A hand-steered sack gripper hangs from a swivel. Two identical pieces, one on each side, join its handle to the gripping pad.

- Datum: the swivel's axis and the top of a 12 mm steel plate, which reaches 80 mm forward and 57.5 to each side.
- The swivel's housing is 70 mm across and stands on the plate.
- A 75 mm square aluminium post stands from 71 to 146 mm behind the axis; weld to its side, 37.5 from the middle.
- A 32 mm aluminium tube runs crosswise behind the post, centred 162 back and 17.5 up; weld to it too.
- Three M6 x 55 cap screws per side, 47.5 from the middle, at 40 back and 12 and 64 forward, go through the plate into aluminium. They want 12 mm of thread.
- Loads: 450 N hangs on all six screws; 24 N m from the handle.
- Stay under 50 mm high. Light, as weight behind the axis tips the tool.
- 160 a year.

Both neighbours it is welded to are aluminium, and weight behind the swivel tips the tool, so this is 6063-T6 flat bar. It is sawn to 226 mm, from the handle tube to the plate's front edge, then drilled.

The width is 20 mm. That fills the space between the post's side and the plate's edge, and passes the swivel's housing with 2.5 mm to spare. The height is 35 mm, so the end face covers the 32 mm tube. The flat face touches the round tube only along a line at mid-height, and the weld fills the grooves above and below that line.

Stress is slight. The handle's 24 N m puts 12 N m on each bar, or about 5 MPa at the first screw hole.

The screw holes are 6.6 mm, with 11 mm counterbores 4 mm deep. From there the M6 x 55 screw passes 31 mm of bar and 12 of plate, which leaves the 12 mm of thread asked for.

The part in FreeCAD (millimetres):

```python
"""Tool rail. x = 0 is at the swivel's axis and z = 0 at the plate's top; y = 0 is the bar's own middle, 47.5 mm to the side of the axis."""

import FreeCAD as App
import Part
from FreeCAD import Vector

CLEAR = {3: 3.4, 4: 4.5, 5: 5.5, 6: 6.6, 8: 9, 10: 11, 12: 13.5, 16: 17.5}  # screw: its clearance hole
TOOL_PLATE_L = 160
RAIL_W, RAIL_H, RAIL_SCREW_XS, RAIL_SINK, RAIL_SINK_D = 20, 35, (-40, 12, 64), 4, 11
HANDLE_X = -162
HANDLE_D = 32
RAIL_FROM = HANDLE_X + HANDLE_D / 2

rail = Part.makeBox(TOOL_PLATE_L / 2 - RAIL_FROM, RAIL_W, RAIL_H, Vector(RAIL_FROM, -RAIL_W / 2, 0))
for x in RAIL_SCREW_XS:
    hole = Part.makeCylinder(CLEAR[6] / 2, RAIL_H + 2, Vector(x, 0, -1))
    sink = Part.makeCylinder(RAIL_SINK_D / 2, RAIL_SINK + 1, Vector(x, 0, RAIL_H - RAIL_SINK))
    rail = rail.cut(hole).cut(sink)

result = rail
Part.show(result)
```
